A mitre gear in a rover's differential swings slowly, by some 12° either way, on a fixed steel pin of 11.96 mm, and needs a bearing between the two. Measured along the pin from the centre of the gear set, the gear's 15 mm bore runs from 19.4 to 36 mm, the case wall stands at 38.2, and the teeth load the gear at about 21 mm with up to 2.8 kN across the pin and 0.7 kN outward towards the wall. The case is closed against sand but nobody will open it to grease it often; the yearly need is four.

Slow swinging under a high load calls for a plain bearing; a bare needle cage of 12 x 15 would fit the 1.5 mm between pin and gear, but it needs both hardened and ground as its raceways, and such short swings can wear dents into them.

The mean pressure is 2,800/(12 × 17) = 14 MPa. The teeth press at the inner end, though, where it can rise to about four times that. Phosphor bronze stands this better than a polymer bush. Unlike a polymer it must not run dry, so pin, bore and flange are greased when the gears go in.

The sleeve runs from 21 to 36 mm, nearly the whole bore. A flange, 24 across and 2 thick, then carries the outward thrust to the case wall and leaves 0.2 mm of play. It sees 700 N on 339 mm², about 2 MPa.

It is turned from bar with the bore reamed to 12 mm, which leaves 0.04 mm to run on the pin. The outside is 14.92, which leaves a thin gap for retaining compound, and a 0.4 mm lead-in helps it into the gear.

The model, in build123d:

```python
"""Idler bush."""

from build123d import *

LEAD_IN = 0.4
IDLER_BACK = 36
IDLER_PIN, BUSH_D = 12, 15


def turn(outline, mode=Mode.ADD):
    """Revolves an (r, z) outline about z."""
    with BuildSketch(Plane.XZ) as section:
        Polygon(*outline, align=None)
    revolve(section.sketch, Axis.Z, mode=mode)


r, outside = IDLER_PIN / 2, BUSH_D / 2 - 0.04
with BuildPart() as bush:
    turn([(r, 21), (outside - LEAD_IN, 21), (outside, 21 + LEAD_IN), (outside, IDLER_BACK), (12, IDLER_BACK), (12, IDLER_BACK + 2), (r, IDLER_BACK + 2)])

result = bush.part
```
